Please design the cover that closes the underside of a small steering servo. The whole servo may weigh 20 g, and 100,000 are built a year. Datum: x from mid-length, heights from the joint with the case above, which is 23 x 12.2 there.

- The motor, 10 x 8, stands at x = -6.15 and ends 4.2 below the joint; it sheds 0.7 W.
- A board, 9.2 wide, from x = -7.5 to 8.5, has its underside at 5.0 below. The parts on it, up to x = 7, need 3 of free room.
- Four M1.2 x 20 screws at x ±10.2, y ±4.8 clamp the case from below. Their heads are 2.2 x 0.8. Their threads start 8.9 above the joint and end at 12.9.
- At the +x end a tongue, 5.1 wide and 1.35 thick, hangs 6.6 down. Behind it a face slopes 30 degrees, rising inward from its lowest point at x = 10.6. A ribbon of three 1.2 cores must be gripped against it, 1.0 apart, and be able to leave downward.
- Two lugs of the case above reach 1.2 down into the cover and keep it in line. They stand at x = 7.05 to 8.85, from 4.2 to 4.9 on each side of the middle, with their outer corners cut off at x + y = 13.1.

Aluminium A380, die-cast: it carries the motor's heat away, and its walls and floor, about 0.9 cm³, weigh 2.5 g where zinc would weigh 6.

- Walls and floor are 1.1 thick, the walls 0.9 beside the motor, and the sides lean in by 1 degree so that the part leaves the die. The floor lies 8.5 below the joint, which leaves 3.5 for the board's parts.
- The screw heads sit in corner recesses, 1.0 deep at the motor end and 2.1 at the lead end, where the base ramps up. The screws then reach 2.5 and 3.6 into their threads. The 1.35 holes are drilled.
- Pads over the motor-end recesses stop 0.25 short of the motor and back it up.
- A saddle across the lead end carries the second 30 degree face, with round edges that spare the insulation. The end wall is open for the tongue, and a notch in the base lets the ribbon turn down.

CAD program (CadQuery, mm):

```python
"""Bottom cover. Heights run up from its base; the joint with the case above, the lower seam, is at z = 9.6."""

from math import cos, radians, sqrt, tan
import cadquery as cq

case_l, case_w = 23, 12.2  # at the lower seam; the walls lean in above and below it
draft_angle = 1
wall = 1.1
z_low_seam = 9.6
z_high_seam = 18.5
corner_r, edge_r, seam_chamfer = 0.3, 0.2, 0.12
fit = 0.1  # play a side at cast lips, lugs and pockets
post_reach = 13.25  # x + y of the slanted faces of the screw posts
core_r, floor_r = 0.8, 0.5  # inside corners, upright and at the floors
x_output = 5.4
pin_centres = 6
motor_centres = 5.55
x_pin = x_output - pin_centres
x_motor = x_pin - motor_centres
z_deck_under = z_high_seam - wall
tongue_w, z_tongue, tongue_r = 5.1, 3, 0.5
tongue_t = 1.35
x_tongue = case_l / 2 - tongue_t
clamp_gap = 1
clamp_angle = 30
clamp_r = 0.5
x_jaw_heel = 10.6
x_saddle = 7.8
recess_r, recess_y = 1.8, 3.3
recess_motor_x, recess_motor_h = 8.7, 1
recess_lead_x, recess_lead_h = 8.5, 2.1
lead_slot_w, x_notch = 3.9, 9.8  # the base ramps up to this end, from the recesses on
x_cheek = x_tongue - fit - wall
motor_backing_gap = 0.25
screw_x, screw_y = 10.2, 4.8
case_screw_hole_d = 1.35
motor_d, motor_flats, motor_l = 10, 8, 12  # M10 can
slope, clamp_slope = tan(radians(draft_angle)), tan(radians(clamp_angle))
screw_spots = [(sx * screw_x, sy * screw_y) for sx in (-1, 1) for sy in (-1, 1)]
recesses = [(x, h, side) for x, h in ((-recess_motor_x, recess_motor_h), (recess_lead_x, recess_lead_h)) for side in (-1, 1)]


def lean(z):
    """How far the case's walls have come in at height z."""
    return abs(z - z_low_seam) * slope


def drafted(profile, z0, z1, angle=draft_angle):
    """The profile, standing at z0, extruded to z1 with its sides leaning in by the angle."""
    return cq.Workplane("XY", origin=(0, 0, z0)).placeSketch(profile).extrude(z1 - z0, taper=angle)


def rectangle(x0, x1, y0, y1, radius=0):
    sketch = cq.Sketch().push([((x0 + x1) / 2, (y0 + y1) / 2)]).rect(abs(x1 - x0), abs(y1 - y0)).reset()
    if radius:
        sketch = sketch.vertices().fillet(radius).reset()
    return sketch


def case_block():
    """The bottom storey of the case. Edges on the seam are chamfered, the others rounded."""
    x, y = case_l / 2, case_w / 2
    return (
        drafted(rectangle(-x, x, -y, y), z_low_seam, 0)
        .edges("not(<Z or >Z)").fillet(corner_r)
        .faces(">Z").edges().chamfer(seam_chamfer)
        .faces("<Z").edges().fillet(edge_r)
    )


def motor_room_sketch(x1, inset=0):
    """The inside at the lower seam, from the motor's pocket to x1; inset, the same further down."""
    grown = fit + (z_deck_under - z_low_seam) * slope
    y, x0 = case_w / 2 - wall - inset, x_motor - motor_flats / 2 - grown + inset
    r = motor_d / 2 + grown - fit / 2 - inset  # half the play on the round, where the wall is thinnest
    x1, reach = x1 - inset, post_reach - inset * sqrt(2)
    x_neck = x_motor + sqrt(r**2 - y**2)  # where the round meets the straight walls
    y_flat = sqrt(r**2 - (x0 - x_motor) ** 2)
    outline = (
        cq.Workplane("XY")
        .moveTo(x0, -y_flat)
        .lineTo(x0, y_flat)
        .threePointArc((x_motor, r), (x_neck, y))
        .lineTo(reach - y, y)
        .lineTo(x1, reach - x1)
        .lineTo(x1, x1 - reach)
        .lineTo(reach - y, -y)
        .lineTo(x_neck, -y)
        .threePointArc((x_motor, -r), (x0, -y_flat))
        .close()
    )
    necks = cq.selectors.BoxSelector((x_motor, -case_w, -1), (0, case_w, 1))
    return (
        cq.Sketch()
        .face(outline.val())
        .vertices(necks).fillet(core_r + inset).reset()
        .vertices(-necks).fillet(core_r - inset).reset()
    )


def motor_room(x1):
    """A cored room: drafted, with a radius where its walls meet its floor."""
    floor = motor_room_sketch(x1, lean(wall)).moved(cq.Location((0, 0, wall - z_low_seam)))
    return (
        cq.Workplane("XY", origin=(0, 0, z_low_seam))
        .placeSketch(motor_room_sketch(x1), floor)
        .loft(ruled=True)
        .faces("<Z").edges().fillet(floor_r)
    )


def clamp_z(x, below=0):
    """The height at x of the jaw's sloping face, or of a plane that far below it."""
    return z_tongue + (x_jaw_heel - x) * clamp_slope - below / cos(radians(clamp_angle))


def recess_sketch(x, side, grown=0):
    """A corner recess for a screw head; grown, the pad that covers it inside."""
    way = 1 if x > 0 else -1
    return rectangle(x - way * grown, way * case_l, side * (recess_y - grown), side * case_w, recess_r + grown)


def saddle_solid():
    """The clamp's lower face, across the bottom cover."""
    z0, z1 = clamp_z(x_saddle, clamp_gap), clamp_z(x_notch, clamp_gap)
    x0, x1 = x_saddle + z0 * slope, x_notch - z1 * slope
    profile = (
        cq.Sketch()
        .polygon([(x_saddle, 0), (x_notch, 0), (x1, z1), (x0, z0), (x_saddle, 0)])
        .vertices("not <Y").fillet(clamp_r).reset()
    )
    return cq.Workplane("XZ").placeSketch(profile).extrude(recess_y, both=True)


def lead_slot():
    """The opening in the end wall: the tongue's recess, the slot behind it, and the notch in the base."""
    half, x_far = tongue_w / 2 + fit, case_l / 2 + wall
    side = [(half - lean(z_tongue), z_tongue - fit), (half, z_low_seam), (half + 2 * tongue_r, z_low_seam), (half + 2 * tongue_r, z_low_seam + wall)]
    shoulders = cq.selectors.BoxSelector((-half - tongue_r, z_tongue, -1), (half + tongue_r, z_low_seam + tongue_r, 1))
    profile = (
        cq.Sketch()
        .polygon([*side, *[(-y, z) for y, z in reversed(side)], side[0]])
        .vertices(shoulders).fillet(tongue_r).reset()
    )
    tongue_recess = (
        cq.Workplane("YZ")
        .placeSketch(profile)
        .extrude(x_far)
        .intersect(drafted(rectangle(x_tongue - fit - slope * wall, case_l, -case_w, case_w), z_low_seam + wall, 0))
    )
    half = lead_slot_w / 2 + z_low_seam * slope / 2
    slot = (
        drafted(rectangle(recess_lead_x - 2 * wall, x_far, -half, half), z_low_seam, 0, draft_angle / 2)
        .cut(saddle_solid())
        .cut(drafted(rectangle(0, recess_lead_x, -case_w, case_w), 0, wall))
    )
    return tongue_recess.union(slot)


machined = True

inside = motor_room(x_cheek)
for x, h, side in recesses:  # pads over the recesses; those under the motor back it up
    inside = inside.cut(drafted(recess_sketch(x, side, wall), wall, h + wall if x > 0 else z_deck_under - motor_l - motor_backing_gap, 3))
inside = inside.cut(saddle_solid())

# the ramp under the lead's end
ramp = (
    cq.Workplane("XZ")
    .polyline([(recess_lead_x, 0), (case_l / 2, 0), (case_l / 2, recess_lead_h)])
    .close()
    .extrude(case_w, both=True)
)

cover = case_block().cut(inside).cut(lead_slot()).cut(ramp)
for x, h, side in recesses:
    cover = cover.cut(drafted(recess_sketch(x, side), 0, h, 3))
if machined:
    cover = cover.cut(cq.Workplane("XY").pushPoints(screw_spots).circle(case_screw_hole_d / 2).extrude(z_low_seam))

result = cover
```
